- What it does: forms the outer edge round the coolant tray of a wire saw, at the height where the operator stands and a lift trolley docks.
- Datum: floor, machine middle, front of the splash wall (front is minus y).
- Side panels of the cabinet: outer faces at x = ±620, starting at y = 2 and running back. The edge should continue them without a step.
- Skirt below: outer faces at x = ±600 and y = -980, corner radius 30, top at z = 910.
- A flat ledge from the tray joins the edge at the top, z = 910 to 912.
- Hood inside: sides at x = ±545, front at y = -955.
- Drips must fall outside the skirt.
- Wet, knocked and leaned on.
- 40 a year.

Water that runs over the tray's edge has to drop clear of the skirt, so the band stands outside it and overlaps it. It is 60 mm high, from z = 852 to 912, and covers the skirt's top 58 mm. The space between them is 18 mm along the sides and front and 14 mm at the corners.

It is one strip of 2 mm stainless steel bent into a U. The ends stop at y = 2, flush with the side panels. The front lies at y = -1,000, 45 mm ahead of the hood.

Both corners have an outer radius of 60 mm, so nobody bumps into a sharp edge. They are formed in steps on the press brake, without a special tool.

In return, the blank is long: 2 x 942 + 1,120 + π x 59 = 3,190 mm. That is more than a 3 m sheet gives, so longer sheet or strip is needed.

CAD program (CadQuery, mm):

```python
"""Rim band. z = 0 is its top edge, 912 above the floor; x and y are as in the brief."""

import cadquery as cq

SKIN = 2
HALF_W = 620
RIM_Y = -1000
RIM_H = 60
RIM_R = 60

inside = (
    cq.Workplane("XY", origin=(0, RIM_Y + SKIN, -RIM_H))
    .box(2 * (HALF_W - SKIN), -RIM_Y, RIM_H, centered=(True, False, False))
    .edges("|Z").edges("<Y")
    .fillet(RIM_R - SKIN)
)

band = (
    cq.Workplane("XY", origin=(0, RIM_Y, -RIM_H))
    .box(2 * HALF_W, SKIN - RIM_Y, RIM_H, centered=(True, False, False))
    .edges("|Z").edges("<Y")
    .fillet(RIM_R)
    .cut(inside)
)

result = band
```
